- The outer cloth of a 6 m conical heat shield is sewn from 18 gores. One tape covers each straight seam on the hot side, so 18 are needed a year.
- Seam: two cloth edges meet edge to edge on a cone that slopes 20°.
- Inner end: a ring tape round the nose, whose outer edge lies at 600 mm radius.
- Outer end: another tape takes over 2381 mm further up the slope, just before the surface curves round the rim.
- Two rows of stitches, one 9 mm to each side of the seam, go through tape and cloth.
- Hot gas flows along the seam, and the shield is folded before flight.

The tape holds both cloth edges and keeps the flow out of the joint. A cone is straight along its slope, so a flat strip lies on it without puckering, and I can cut it flat from fabric sheet.

It is 30 mm wide. With stitches 9 mm either side of the seam, 6 mm of fabric is left outside each row, so the thread doesn't tear out at the edge. At 1.5 mm thick it still folds with the cloth.

Its length is 2381 mm, which fills the run from the nose's ring tape to the next tape. Both ends butt, so there is no double thickness to stand up in the flow. Stopping before the rim leaves the curve to a tape that is shaped for it. How the stitches bear the heat is to be tested.

The model, in CadQuery:

```python
"""Cone tape."""

import math
import cadquery as cq


def sin(a):
    return math.sin(math.radians(a))


def cos(a):
    return math.cos(math.radians(a))


CONE = 20  # slope of the 70 degree cone
NOSE_R = 1700
CLOTH_T, FELT_T, BARRIER_T = 2, 4, 1  # two plies of silicon carbide, a carbon and an aerogel felt, PTFE laminate
BLANKET_T = CLOTH_T + 2 * FELT_T + BARRIER_T
NOSE_SEAM = 585
TAPE_W = 30
TAPE_T = 1.5
TAPE_LAP = 100
TORUS_R = 190
SHOULDER_R = 90
FIRST_TORUS = 815
WEB_T = 1.5
TORUS_PITCH = 2 * (TORUS_R + WEB_T)
SKIN = TORUS_R + WEB_T + BLANKET_T  # from the tori's centre line to the hot face
NOSE_EDGE = (NOSE_R * sin(CONE), NOSE_R * (1 - cos(CONE)))
SHOULDER_SPAN = TORUS_R + WEB_T + SHOULDER_R
SHOULDER_LEAN = math.degrees(math.asin((TORUS_R - SHOULDER_R) / SHOULDER_SPAN))
SHOULDER_RUN = SHOULDER_SPAN * cos(SHOULDER_LEAN)
CONE_ROOT = (NOSE_EDGE[0] - FIRST_TORUS - SKIN * sin(CONE)) / cos(CONE)
CONE_RUN = 5 * TORUS_PITCH + SHOULDER_RUN - CONE_ROOT
NOSE_TAPE = (NOSE_SEAM - TAPE_W / 2, NOSE_SEAM + TAPE_W / 2)
TAPE_START = CONE_ROOT + (NOSE_TAPE[1] - NOSE_EDGE[0]) / cos(CONE)
CONE_TAPE = CONE_ROOT + CONE_RUN - TAPE_LAP - TAPE_START

tape = cq.Workplane("XY").box(CONE_TAPE, TAPE_W, TAPE_T, centered=(False, True, False))

result = tape
```
